One shaft carries a servo motor's magnets and drives its planetary gears. It turns at 5,000 rpm and passes 1.95 N m at peak. All distances are from the machine face, rearward.

- Planets: 27 straight teeth, module 0.6, 20°, on a 13.5 mm orbit, from 26.1 to 39.1 mm. The ring has 72 teeth; the ratio is 5.
- Front bearing 12 x 21 x 5 from 48 mm and lip seal for 16 mm from 55 to 58 mm, both slid on over the front end. The housing wall round the seal ends at 59 mm.
- Six bonded magnet arcs, 20.1 mm inside, from 68 to 113 mm, slid on from the front; they need magnetic steel behind them.
- Bearing pair, bore 10 mm, from 129 to 141 mm, clamped by an M10 x 0.75 nut 7.6 mm thick.
- Encoder hub, bore 8 mm, at the rear: shaft end at 170.5 mm, M3 centre screw.
- Grease at the front; 1,500 a year.

A ratio of 5 with a 72-tooth ring needs an 18-tooth sun. I hob it straight on the shaft, which removes a coupling and its run-out. Stainless 420 is magnetic, so the 20 mm hub can carry the magnets' flux, and it hardens for the teeth and seal land. The journals and encoder stub are ground in one holding.

Diameters step up from the front so that parts slide on in turn. The sun is topped to 11.9 mm to let the 12 mm bearing pass. A 25° cone then opens the seal's lip on to its 16 mm land.

Behind the sun, a 9.2 mm neck lies just below the 9.3 mm tooth root and lets the hob run out. At peak torque it sees 16 × 1,950 / (π × 9.2³) = 13 MPa. A 23 mm collar stops the magnets at the rear. Past it the shaft steps down for bearings, nut and encoder.

The part in CadQuery (millimetres):

```python
"""Rotor shaft."""

import math
import cadquery as cq

PRESS = 0.012
EDGE, LEAD = 0.3, 0.6                   # edge break, lead-in
SEAL_LEAD = 25
PITCH = {2: 0.4, 2.5: 0.45, 3: 0.5, 5: 0.8}
MODULE, PRESSURE_ANGLE = 0.6, 20
SUN_TEETH = 18
THINNING = 0.015                        # on each wheel: with the play of the planets' needle bearings, 10 arcmin of backlash at the output
TEETH_START = 25
SUN_BEARING, SUN_BEARING_AT = (12, 21, 5), 48           # 6801
PAIR_BEARING, PAIR_AT = (10, 22, 6), 129                # two sealed 7900, back to back
ROTOR_SEAL = (16, 24, 3)
SUN_SHOULDER_D = 14
PAIR_END = PAIR_AT + 2 * PAIR_BEARING[2]
STACK_START = 68
SHEET_T = 0.5
SHEETS = 90
STACK_L = SHEETS * SHEET_T
STACK_END = STACK_START + STACK_L
HUB_D = 20
HUB_COLLAR_D = 23
SUN_END, NECK_D = 40, 9.2               # the hob runs out in the neck
STUB_D, STUB_PLAY, STUB_START, STUB_END, STUB_TAP = 8, 0.01, 150, 170.5, (3, 7.5)
WALL_END = 59


def polar(radius, angle):
    return radius * math.cos(math.radians(angle)), radius * math.sin(math.radians(angle))


def turn(point, angle):
    c, s = polar(1, angle)
    return point[0] * c - point[1] * s, point[0] * s + point[1] * c


def lip_lead(start_d, land_d, z):
    """The corners of the cone that opens a seal's lip on to its land."""
    return [(start_d, z), (land_d, z + (land_d - start_d) / 2 / math.tan(math.radians(SEAL_LEAD)))]


SUN_TIP_D = MODULE * (SUN_TEETH + 2) - 0.1
SUN_JOURNAL_D, SUN_BEARING_END, HUB_START = SUN_BEARING[0] + PRESS / 2, SUN_BEARING_AT + SUN_BEARING[2], WALL_END + 3
ROTOR_FRONT = [(SUN_TIP_D, TEETH_START, LEAD), (SUN_TIP_D, SUN_END), (NECK_D, SUN_END), (NECK_D, SUN_BEARING_AT),
               (SUN_JOURNAL_D, SUN_BEARING_AT, LEAD), (SUN_JOURNAL_D, SUN_BEARING_END), *lip_lead(SUN_SHOULDER_D, ROTOR_SEAL[0], SUN_BEARING_END),
               (ROTOR_SEAL[0], HUB_START), (HUB_D, HUB_START, LEAD), (HUB_D, STACK_END), (HUB_COLLAR_D, STACK_END, EDGE)]
ROTOR_BACK = [(HUB_COLLAR_D, STACK_END + 3, LEAD), (13, STACK_END + 3), (13, PAIR_AT), (PAIR_BEARING[0], PAIR_AT), (PAIR_BEARING[0], STUB_START, LEAD),
              (STUB_D - STUB_PLAY, STUB_START), (STUB_D - STUB_PLAY, STUB_END, LEAD)]
THREAD_RELIEF = (8.8, PAIR_END - 1.5, 1.5)


def bevelled(corners):
    """The points of a closed outline whose corners (a, b, chamfer) are cut off."""
    points = []
    for k, (a, b, *chamfer) in enumerate(corners):
        if not chamfer:
            points.append((a, b))
            continue
        for other in corners[k - 1], corners[(k + 1) % len(corners)]:
            share = chamfer[0] / math.dist((a, b), other[:2])
            points.append((a + (other[0] - a) * share, b + (other[1] - b) * share))
    return points


def turned(outline):
    """The solid of revolution about z with a closed outline of corners (diameter, z, chamfer)."""
    points = bevelled([(d / 2, *rest) for d, *rest in outline])
    return cq.Workplane("XZ").polyline(points).close().revolve(360, (0, 0, 0), (0, 1, 0))


def drill_point(d, angle=118):
    return d / 2 / math.tan(math.radians(angle / 2))


def tap_drill(thread, depth):
    """Diameter and depth of the hole under a blind thread."""
    return thread - PITCH[thread], depth + 3 * PITCH[thread]


def tapping(thread, depth, chamfer=0.2):
    """What drill and tap take away below z = 0, with a chamfer at the mouth and the drill's point."""
    drill_d, drill_depth = tap_drill(thread, depth)
    return turned([(0, 0), (thread + 2 * chamfer, 0), (thread, -chamfer), (thread, -depth), (drill_d, -depth),
                   (drill_d, -drill_depth), (0, -drill_depth - drill_point(drill_d))])


def tooth_flank(teeth, thickening, root_r, tip_r):
    """Points on the flank of a tooth that stands on +x, from root to tip; under the base circle the flank is radial."""
    pitch_r = MODULE * teeth / 2
    base_r = pitch_r * math.cos(math.radians(PRESSURE_ANGLE))

    def involute(r):
        angle = math.acos(min(1, base_r / r))
        return math.tan(angle) - angle

    half = (math.pi * MODULE / 2 + thickening) / (2 * pitch_r) + involute(pitch_r)
    radii = [root_r] + [base_r + (tip_r - base_r) * k / 4 for k in range(5)]
    return [polar(r, math.degrees(half - involute(r))) for r in radii]


def hob_cut(teeth, outside_r, start, length):
    """What the hob takes away: a ring around all teeth of a wheel."""
    pitch_r = MODULE * teeth / 2
    side = tooth_flank(teeth, -THINNING, pitch_r - 1.25 * MODULE, pitch_r + 1.1 * MODULE)
    ring = cq.Workplane("XY", origin=(0, 0, start)).circle(outside_r).moveTo(side[0][0], -side[0][1])
    for k in range(teeth):
        angle = 360 / teeth * k
        rise, fall = [turn((x, -y), angle) for x, y in side], [turn(p, angle) for p in side]
        ring = (
            ring.lineTo(*rise[1])
            .spline(rise[2:], includeCurrent=True)
            .lineTo(*fall[-1])
            .spline(fall[-2:0:-1], includeCurrent=True)
            .lineTo(*fall[0])
        )
        if k < teeth - 1:
            ring = ring.lineTo(*turn(rise[0], 360 / teeth))
    return ring.close().extrude(length)


relief_d, relief_start, relief_width = THREAD_RELIEF
relief = (
    cq.Workplane("XY", origin=(0, 0, relief_start))
    .circle(HUB_COLLAR_D / 2)
    .circle(relief_d / 2)
    .extrude(relief_width)
)

shaft = (
    turned([(0, TEETH_START), *ROTOR_FRONT, *ROTOR_BACK, (0, STUB_END)])
    .cut(relief)
    .cut(hob_cut(SUN_TEETH, SUN_TIP_D, TEETH_START, SUN_END - TEETH_START))
    .cut(tapping(*STUB_TAP).translate((0, 0, STUB_END)))
)

result = shaft
```
